Three crimped socket contacts need an insulating body that plugs a servo's lead into a receiver. The receiver has 0.64 mm square pins in rows at 2.54 mm pitch, and plugs stand side by side at that same pitch, so thickness is tight. A groove on the signal side takes a key up to 0.8 mm proud. Each contact is 8.4 mm long with a box 1.55 mm wide and 1.3 mm high; it slides in from the rear. A springy lance under it, 3.6 mm long, 0.8 mm wide and 0.45 mm proud, has its free end 3.7 mm from the contact's rear and must lock it against a pull on the wire. People unplug it with their fingertips. 100,000 a year.

Thickness comes first: 2.5 mm leaves 0.04 mm between neighbouring plugs. The three cells are 1.9 × 1.55 mm at the rear, which leaves about 0.48 mm of plastic above and below and 0.64 mm between them. PA6 fills such thin walls and stays tough when plugged often.

The body is 10 mm long and 7.9 mm wide. The cells narrow slightly toward a 0.8 mm nose that stops the contacts. Through the nose, funnels 1.4 mm square at the mouth guide the pins in.

Each cell has a window in the underside, 3.6 mm long and 1.1 mm wide, starting 4.3 mm from the rear. The lance springs into it and catches its rear edge by about 0.37 mm.

A key 6 mm long and 0.8 mm proud runs along the signal side, so the plug enters one way round. Ears 0.6 mm proud at the rear give fingertips a hold without adding thickness.

CAD program (build123d, mm):

```python
"""Plug housing. Along x from its rear face; the key runs on the signal side."""

from build123d import *

DRAFT = 0.55  # degrees; the cells narrow from the rear toward the nose
PLUG_PITCH = 2.54
PLUG_L, PLUG_W, PLUG_H = 10, 7.9, 2.5
PLUG_EAR_L, PLUG_EAR_W, PLUG_KEY_L, PLUG_KEY_W, PLUG_KEY_H = 1.2, 0.6, 6, 0.8, 0.8
PLUG_CHAMFER, PLUG_KEY_X, PLUG_FUNNEL = 0.25, 3.6, 1.4
PLUG_NOSE, PLUG_CELL, FUNNEL_ANGLE = 0.8, (1.9, 1.55), 17
LATCH_X = 4.3
LATCH_L = 3.6
LATCH_W = 1.1

cells = [(k * PLUG_PITCH, PLUG_H / 2) for k in (-1, 0, 1)]
low = (Align.MIN, Align.CENTER, Align.MIN)
with BuildPart() as plug:
    Box(PLUG_L, PLUG_W, PLUG_H, align=low)
    chamfer(plug.edges().group_by(Axis.X)[-1], PLUG_CHAMFER)
    Box(PLUG_EAR_L, PLUG_W + 2 * PLUG_EAR_W, PLUG_H, align=low)
    with Locations((PLUG_KEY_X, -PLUG_W / 2, 0)):
        Box(PLUG_KEY_L, 2 * PLUG_KEY_W, PLUG_KEY_H, align=low)
    with BuildSketch(Plane.YZ):  # cells for the contacts
        with Locations(*cells):
            Rectangle(*PLUG_CELL)
    extrude(amount=PLUG_L - PLUG_NOSE, taper=DRAFT, mode=Mode.SUBTRACT)
    with BuildSketch(Plane.YZ.offset(PLUG_L)):  # funnels for the header's pins
        with Locations(*cells):
            Rectangle(PLUG_FUNNEL, PLUG_FUNNEL)
    extrude(amount=-PLUG_NOSE, taper=FUNNEL_ANGLE, mode=Mode.SUBTRACT)
    with Locations([(LATCH_X, y, 0) for y, _ in cells]):  # windows for the contacts' lances
        Box(LATCH_L, LATCH_W, PLUG_H / 2, align=low, mode=Mode.SUBTRACT)

result = plug.part
```
